Pupils build a classroom robot from flat metal parts with 4.1 mm holes every 8 mm, and a small corner piece joins two such parts at right angles. One M4 × 8 button-head screw enters it through each outside face, on its middle plane and 12 mm from the corner where those faces would meet; the parts clamped are 2 mm plates and walls or 4 mm rails (in two places with a 2 mm flange under the rail and a screw 2 mm longer), and the holes next to the screw should stay usable. The screws come out and go back every term, somebody may lift the whole robot (7.4 N) by one joint, and 400,000 pieces are needed a year.

Stripped threads are the risk here, not bending. Even 7.4 N at 12 mm, on the 4 mm of a leg's width that the tapped hole leaves, gives only 7.4 × 12 × 6 / (4 × 4²) = 8.3 MPa.

Each leg is therefore 4 mm thick and tapped right through, which gives M4 nearly six turns in metal. An M4 × 8 screw just fills that thread behind a 4 mm rail, and stands 2 mm out behind a 2 mm plate.

The section is constant, so the piece is sliced from a 6063-T6 extrusion, then drilled and tapped. A slice 8 mm wide leaves the neighbouring holes open on both sides. The legs end at 16 mm, short of the next hole in line. The two chassis walls are the exception, and there the piece misses the brief: the screw sits in a ring of holes 6.1 mm apart round an 8 mm hole. The piece overlaps the next hole each way by 0.4 mm, and a corner of its leg reaches 1.7 mm into the 8 mm hole. To clear all three, the slice must be 7 mm wide and the legs' ends rounded to 3.5 mm about the screw; the bending stress is then 7.4 × 12 × 6 / (3 × 4²) = 11 MPa, still low. Even so, two button heads, 7.6 mm wide, couldn't sit side by side in that ring, so its next holes would take a pin or a cord but no second screw.

The outer corner is cut off at 45° and the inner one filled to match. That keeps the wall at the bend 3.9 mm thick, close to the legs' own thickness.

The part in FreeCAD (millimetres):

```python
"""Bracket."""

import math
import FreeCAD as App
import Part
from FreeCAD import Vector

M4 = 4
BRACKET_LEG, BRACKET_THICK, BRACKET_WIDTH, BRACKET_HOLE = 16, 4, 8, 12


def profile(corners):
    """A closed outline through (x, y, radius)."""
    points = [Vector(x, y, 0) for x, y, radius in corners]
    arcs = []
    for i, (x, y, radius) in enumerate(corners):
        corner = points[i]
        back = (points[i - 1] - corner).normalize()
        ahead = (points[(i + 1) % len(points)] - corner).normalize()
        half = back.getAngle(ahead) / 2
        setback = radius / math.tan(half)
        middle = (back + ahead).normalize() * (radius / math.sin(half) - radius)
        arcs.append((corner + back * setback, corner + middle, corner + ahead * setback))
    edges = []
    for i, (start, middle, end) in enumerate(arcs):
        edges.append(Part.Arc(start, middle, end).toShape())
        edges.append(Part.LineSegment(end, arcs[(i + 1) % len(arcs)][0]).toShape())
    return Part.Face(Part.Wire(edges))


BRACKET_SECTION = [(6, 0, 1), (BRACKET_LEG, 0, 0.6), (BRACKET_LEG, BRACKET_THICK, 0.6), (7.5, BRACKET_THICK, 1),
                   (BRACKET_THICK, 7.5, 1), (BRACKET_THICK, BRACKET_LEG, 0.6), (0, BRACKET_LEG, 0.6), (0, 6, 1)]

bracket = profile(BRACKET_SECTION).extrude(Vector(0, 0, BRACKET_WIDTH))
bracket.translate(Vector(0, 0, -BRACKET_WIDTH / 2))
bracket = bracket.cut(Part.makeCylinder(M4 / 2, BRACKET_THICK, Vector(0, BRACKET_HOLE, 0), Vector(1, 0, 0)))
bracket = bracket.cut(Part.makeCylinder(M4 / 2, BRACKET_THICK, Vector(BRACKET_HOLE, 0, 0), Vector(0, 1, 0)))

result = bracket
Part.show(result)
```
